- Hangs a thruster pod below a boat's hull and brings the motor cable up, dry.
- Datum: the pod's axis; y aft from the strut's middle.
- Below: a flat on the pod 45 mm above the axis, 38.8 mm wide, from y = -55 to 46.
- Above: the flat underside of a mounting foot at 121.7 mm, 146 wide and 104 long.
- Both faces have an 18 mm cable bore at the middle, and 4.1 mm dowel holes, 6 mm deep, 6.5 mm to one side at y = 16.5 and 6.5 mm to the other at y = -16.5; the sides are swapped between the two faces.
- Two M8 bolts at y = ±25 pull foot, strut and pod together.
- Cable: 14 mm across.
- 200 N of thrust along the axis, both ways.
- Sea water outside, air inside; neither joint may leak.
- Quantity: 40 a year.

Strength hardly enters into it. Thrust gives 200 × 0.12 = 24 N m at the foot, which two preloaded M8 bolts hold without the joint opening. The section follows from what must fit inside: an 18 mm cable bore, an 8.5 mm bolt hole on either side, and a seal round all three.

That makes a round-ended bar, 80 mm fore and aft and 34 mm wide, which is also a fair shape in the water and stays on the pod's flat. It is milled from 6061-T6, 76.7 mm long, and anodised.

Each end has one O-ring groove, 2.7 mm wide and 1.5 mm deep, for a 2 mm cord. It runs outside the bolt holes as well as the bore, so water can't creep in along a bolt. About 3 mm of metal remains outside it.

Two 4 mm dowel holes in each end aim the pod straight ahead. They are mirrored from end to end, so the strut fits either way up.

The part in FreeCAD (millimetres):

```python
"""Strut. Its lower end, on the pod's flat, is at z = 0, which is 45 mm above the pod's axis."""

import FreeCAD as App
import Part
from FreeCAD import Vector

SIDES = (1, -1)  # signs for the lower and the upper end, and for the two dowels in each
TUNNEL_Z = 262  # roof of the tunnels between the hulls; it lies under water and keeps air from the propellers
PAD_SET = 2.3
POD_Z = 120  # the pod's axis; like TUNNEL_Z, FOOT_TOP and FOOT_Z, a height over the underside of the boat's skegs
NOSE_FLAT = 45
TIE_Y = 25
STRUT, STRUT_BORE, TIE_HOLE = (80, 34), 18, 8.5
STRUT_RING, STRUT_GROOVE = (71, 25, 2), (2.7, 1.5)  # an O-ring in each end, round bore and tie bolts: centre line and cord, width and depth of its groove
DOWEL = (4, 10)
DOWELS = [(6.5 * end, 16.5 * end) for end in SIDES]
FOOT_T = 18
FOOT_TOP = TUNNEL_Z - PAD_SET
FOOT_Z = FOOT_TOP - FOOT_T
STRUT_L = FOOT_Z - POD_Z - NOSE_FLAT
STRUT_HOLES = [(0, 0, STRUT_BORE), (0, TIE_Y, TIE_HOLE), (0, -TIE_Y, TIE_HOLE)]


def slot(length, width, z, height):
    """Upright prism with round ends, its length along y and its underside at z."""
    r = width / 2
    y = length / 2 - r
    wire = Part.Wire([
        Part.LineSegment(Vector(r, -y, z), Vector(r, y, z)).toShape(),
        Part.Arc(Vector(r, y, z), Vector(0, y + r, z), Vector(-r, y, z)).toShape(),
        Part.LineSegment(Vector(-r, y, z), Vector(-r, -y, z)).toShape(),
        Part.Arc(Vector(-r, -y, z), Vector(0, -y - r, z), Vector(r, -y, z)).toShape(),
    ])
    return Part.Face(wire).extrude(Vector(0, 0, height))


width, depth = STRUT_GROOVE
strut = slot(*STRUT, 0, STRUT_L)
for x, y, d in STRUT_HOLES:
    strut = strut.cut(Part.makeCylinder(d / 2, STRUT_L + 2, Vector(x, y, -1)))
for z, end in zip((0, STRUT_L), SIDES):  # it fits either way up
    outer, inner = [
        slot(STRUT_RING[0] + way * width, STRUT_RING[1] + way * width, z - depth, 2 * depth)
        for way in (1, -1)
    ]
    strut = strut.cut(outer.cut(inner))
    for x, y in DOWELS:
        height = DOWEL[1] + 2
        strut = strut.cut(Part.makeCylinder(DOWEL[0] / 2, height, Vector(end * x, y, z - height / 2)))

result = strut
Part.show(result)
```
